One side wall of a powered hook's gear case. x runs across, y up from the wrist plate, z out from the case's middle.
- Joins the case at z = 11.5 with three M2 screws; a cover goes over it from outside, held to it by two M2 screws at (-11.5, 14) and (17.5, 12.5).
- Finger pivot: 5 mm pin at (8, 61). The gear on it needs room up to z = 6.5.
- Shaft: at (4, 40.4), in a bush 8 mm outside and 6 mm long that starts at z = 6.5. At full grip this bush bears some 650 N, because the shaft's drive wheel overhangs outside the wall, and the pivot's hole some 360 N.
- Motor inside: 22 mm gearbox at (4, 20.4), three M2 threads on an 8.5 mm radius, 4 mm shaft passing out. A bridge outside carries that shaft's pinion on two M2 screws.
- Safety lever, outside, round the shaft: it rests on three round noses, 4 mm thick, at radius 11, at 90, 205 and 335 degrees from x toward y. Turned 70 degrees from y toward x, by a tab at radius 26, it must rise 2.1 mm against up to 150 N at full grip, and stay at either end. The drive wheel that it lifts is free of its dogs from 1.2 mm on.
- Two M3 threads for the wrist plate, from below, at x = -13.3 and 13.3, z = 14.3.
- Splashes; 150 a year.

It carries bearings, a motor and a sliding lever in one plate, so I mill it from 7075-T6 on both sides and hard anodise it, because the lever's noses slide on it.

Most of it is 3 mm thick. Over the gear room a pad adds 5 mm inward, to z = 6.5. That brings the wall up to the gear, gives the bush its full length, and backs the deep ends of the ramps.

The lever's rise is cut into the outer face as three helical grooves, 5 mm wide and round at the bottom, with a lead of 11 mm. In 70 degrees that gives 11 x 70 / 360 = 2.1 mm, at a slope of 9 degrees, so a push of some 30 N on the lever is enough at full grip. The grooves end in dimples, 0.4 mm deep, that keep the lever up, and an M3 hole takes a ball plunger for the other end. In the dimples the lever stays 2.1 - 0.4 = 1.7 mm up. The drive wheel is free from 1.2 mm on, so it still clears its dogs by 0.5 mm, but that is 0.4 mm less than the brief asks. So the lead must grow from the model's 11 mm to 13 mm: 13 x 70 / 360 - 0.4 = 2.1 mm. The slope is then 11 degrees and the push some 32 N, and the cover must leave the lever 0.4 mm more room to rise.

Screw heads are countersunk. Two small feet hold the M3 threads for the wrist plate.

The model, in build123d:

```python
"""Hook lid. Here z points into the case, against the brief's z: the joint lies at z = -11.5, the outer face at -14.5."""

import math
from build123d import *

HOOK_X = -2
PITCH = {2: 0.4, 3: 0.5, 4: 0.7, 5: 0.8, 6: 1}
CLEARANCE = {2: 2.4, 3: 3.4, 4: 4.5}
SUNK_HEAD = {2: 4.48, 3: 6.72}         # ISO 10642
LEAD_IN = 0.3
CHASSIS_OUTLINE = [(-26, 0), (-26, 11, 20), (-28.5, 24, 30), (-26.5, 38, 14), (-20, 47, 9), (-20, 72, 4), (19, 72, 4), (26.5, 64, 6), (26.5, 0)]
CHASSIS_HALF, CHASSIS_EDGE = 14.5, 2
LINING = 1.5


def polar(r, degrees, centre=(0, 0)):
    return centre[0] + r * math.cos(math.radians(degrees)), centre[1] + r * math.sin(math.radians(degrees))


def centres(a, b):
    return a[0] * (a[1] + b[1]) / 2


HOOK_MOTOR = (22, 30, 22, 14, 4, 12, 8.5, 3)
HOOK_FEET, FOOT_THREAD = [(sx * 16.3, sy * 13.3) for sx in (1, -1) for sy in (1, -1)], 6.3
FINGER_SECTOR, FINGER_PINION = (1, 30, -0.3), (1, 12, 0.3)
HOOK_WHEEL, HOOK_PINION = (0.5, 60, 0), (0.5, 20, 0)
PIVOT_AT = (8, 61)
CHASSIS_ROOM = 11.5
SECTOR_ROOM = 6.5
BULKHEAD = (29, 32.8)
HOOK_SHAFT_AT = polar(centres(FINGER_SECTOR, FINGER_PINION), -101, PIVOT_AT)
HOOK_MOTOR_AT = polar(centres(HOOK_WHEEL, HOOK_PINION), -90, HOOK_SHAFT_AT)
BRIDGE_FEET = [(-9, -2.5), (9, -2.5)]
LEVER_ANGLE = 123
LEVER_TURN = 70
RAMP_R = 11
RAMP_D = 5
RAMP_ANGLES = (90, 205, 335)
RAMP_FLOOR = -11.9
RAMP_LEAD = 11
RAMP_ENDS, RAMP_DIMPLE = (LEVER_TURN + 3, -3), 0.4   # the noses drop into dimples at the released end
SECTOR_HUB_R = 12.5
WIPER_SQUEEZE = 0.2
WIPER_R = SECTOR_HUB_R + LINING - WIPER_SQUEEZE
WIPER_WALL = PIVOT_AT[0] + WIPER_R
LEVER_DETENT = polar(17, LEVER_ANGLE)
LID_SCREWS = [(-23, 27), (21.5, 11), (-13, 58)]
GEAR_COVER_SCREWS = [(-11.5, 14), (17.5, 12.5)]
CUT = Mode.SUBTRACT
Y = Vector(0, 1, 0)
Z = Vector(0, 0, 1)


def outline(corners, plane=Plane.XY):
    """A sketch through corners (x, y) or (x, y, radius)."""
    area = sum(a[0] * b[1] - b[0] * a[1] for a, b in zip(corners, corners[1:] + corners[:1]))
    with BuildSketch() as sketch:
        Polygon(*[tuple(c[:2]) for c in corners[::1 if area > 0 else -1]], align=None)
        for x, y, radius in (c for c in corners if len(c) == 3):
            fillet(sketch.vertices().sort_by_distance((x, y, 0))[0], radius)
    return plane.location * sketch.sketch


def prism(corners, low, high, plane=Plane.XY, mode=Mode.ADD):
    extrude(outline(corners, plane.offset(low)), high - low, dir=plane.z_dir, mode=mode)


def block(xs, ys, zs, radius=0, plane=Plane.XY, mode=Mode.ADD):
    corners = [(xs[i], ys[j], radius)[:3 if radius else 2] for i, j in ((0, 0), (1, 0), (1, 1), (0, 1))]
    prism(corners, min(zs), max(zs), plane, mode)


def turned(profile, at=(0, 0, 0), mode=Mode.ADD):
    """Revolves (radius, z) corners about an upright axis."""
    revolve(Pos(at) * outline(profile, Plane.XZ), Axis(at, Z), mode=mode)


def rod(d, at, way, length, mode=Mode.ADD):
    add(Solid.make_cylinder(d / 2, length, Plane(origin=at, z_dir=way)), mode=mode)


def hole(d, at, way, depth, mouth=0):
    """A drilled hole; mouth is the diameter of its 90 degree countersink or lead-in."""
    rod(d, at, way, depth, CUT)
    if mouth:
        add(Solid.make_cone(mouth / 2, d / 2, (mouth - d) / 2, Plane(origin=at, z_dir=way)), mode=CUT)


def tapped(d, at, way, depth):
    """A blind thread, with its core hole three pitches deeper."""
    hole(d, at, way, depth)
    hole(d - PITCH[d], at, way, depth + 3 * PITCH[d])


def sunk(d, at, way, depth):
    hole(CLEARANCE[d], at, way, depth, SUNK_HEAD[d])


def motor_screws(motor, centre=(0, 0), start=90):
    return [polar(motor[6], start + 360 * k / motor[7], centre) for k in range(motor[7])]


def chassis_slab(low, high, side):
    """The hook's outline, rounded toward that side, with two feet under the cover."""
    with BuildPart() as slab:
        prism(CHASSIS_OUTLINE, low, high)
        fillet([e for e in slab.edges().group_by(Axis.Z)[-(side > 0)] if e.center().Y > 0.1], CHASSIS_EDGE)
        for z, x in (f for f in HOOK_FEET if f[0] * side > 0):
            block((x - 3, x + 3), (0, 9), (side * CHASSIS_HALF, z - HOOK_X + side * 3))
    return slab.part


def tap_feet(side):
    for z, x in (f for f in HOOK_FEET if f[0] * side > 0):
        tapped(3, (x, 0, z - HOOK_X), Y, FOOT_THREAD)


def ramp():
    """A round-bottomed groove that winds out of the lid, from +x clockwise as seen from inside the case."""
    r, (shallow, deep) = RAMP_D / 2, RAMP_ENDS
    centre = RAMP_FLOOR - r - RAMP_LEAD * deep / 360
    with BuildSketch(Plane.XZ) as section:
        with Locations((RAMP_R, centre)):
            Ellipse(r, r * math.hypot(1, RAMP_LEAD / (2 * math.pi * RAMP_R)))
            Rectangle(RAMP_D, 3, align=(Align.CENTER, Align.MAX))
    helix = Rot(180, 0, 0) * Edge.make_helix(RAMP_LEAD, RAMP_LEAD * (shallow - deep) / 360, RAMP_R, (0, 0, -centre))
    return Solid.sweep(section.sketch.face(), Wire([helix]), is_frenet=True)


def ramp_floor(angle, turn):
    return Vector(*polar(RAMP_R, angle - turn, HOOK_SHAFT_AT), RAMP_FLOOR - RAMP_LEAD * turn / 360)


HOOK_MOTOR_SCREWS = motor_screws(HOOK_MOTOR, HOOK_MOTOR_AT, -90)
BRIDGE_SCREWS = [(HOOK_MOTOR_AT[0] + x, HOOK_MOTOR_AT[1] + y) for x, y in BRIDGE_FEET]
LEVER_PLUNGER = Vector(HOOK_SHAFT_AT) + (*LEVER_DETENT, -CHASSIS_HALF)

pad = BULKHEAD[1] + 0.2
with BuildPart() as lid:
    add(chassis_slab(-CHASSIS_HALF, -CHASSIS_ROOM, -1))
    prism([(-8.3, pad, 3), (23.9, pad, 3.4), (23.9, 56, 2.6), (WIPER_WALL - 0.1, 58, 3.2), (WIPER_WALL - 0.1, 66.5, 5), (17.5, 70.6, 3),
           (-4.1, 70.6, 1), (-4.1, 62, 3.2), (-8.3, 58, 3)], -CHASSIS_ROOM, -SECTOR_ROOM)
    hole(5, (*PIVOT_AT, -SECTOR_ROOM), -Z, 9, 5 + 2 * LEAD_IN)
    hole(8, (*HOOK_SHAFT_AT, -SECTOR_ROOM), -Z, 9, 8 + 2 * LEAD_IN)
    hole(6.5, (*HOOK_MOTOR_AT, -CHASSIS_HALF), Z, 3)
    hole(3, LEVER_PLUNGER, Z, 9)
    for at in LID_SCREWS + HOOK_MOTOR_SCREWS:
        sunk(2, (*at, -CHASSIS_HALF), Z, 3)
    for at in BRIDGE_SCREWS:
        sunk(2, (*at, -CHASSIS_ROOM), -Z, 3)
    for at in GEAR_COVER_SCREWS:
        hole(2, (*at, -CHASSIS_HALF), Z, 3)
    for angle in RAMP_ANGLES:
        add(Pos(HOOK_SHAFT_AT) * Rot(0, 0, angle - RAMP_ENDS[1]) * ramp(), mode=CUT)
        for turn, deeper in ((RAMP_ENDS[1], 0.05), (LEVER_TURN, RAMP_DIMPLE)):
            turned([(0, 0), (RAMP_D / 2 + 0.02, 0, RAMP_D / 2), (RAMP_D / 2 + 0.02, -5), (0, -5)], ramp_floor(angle, turn) + Z * deeper, CUT)
    tap_feet(-1)

result = lid.part
```
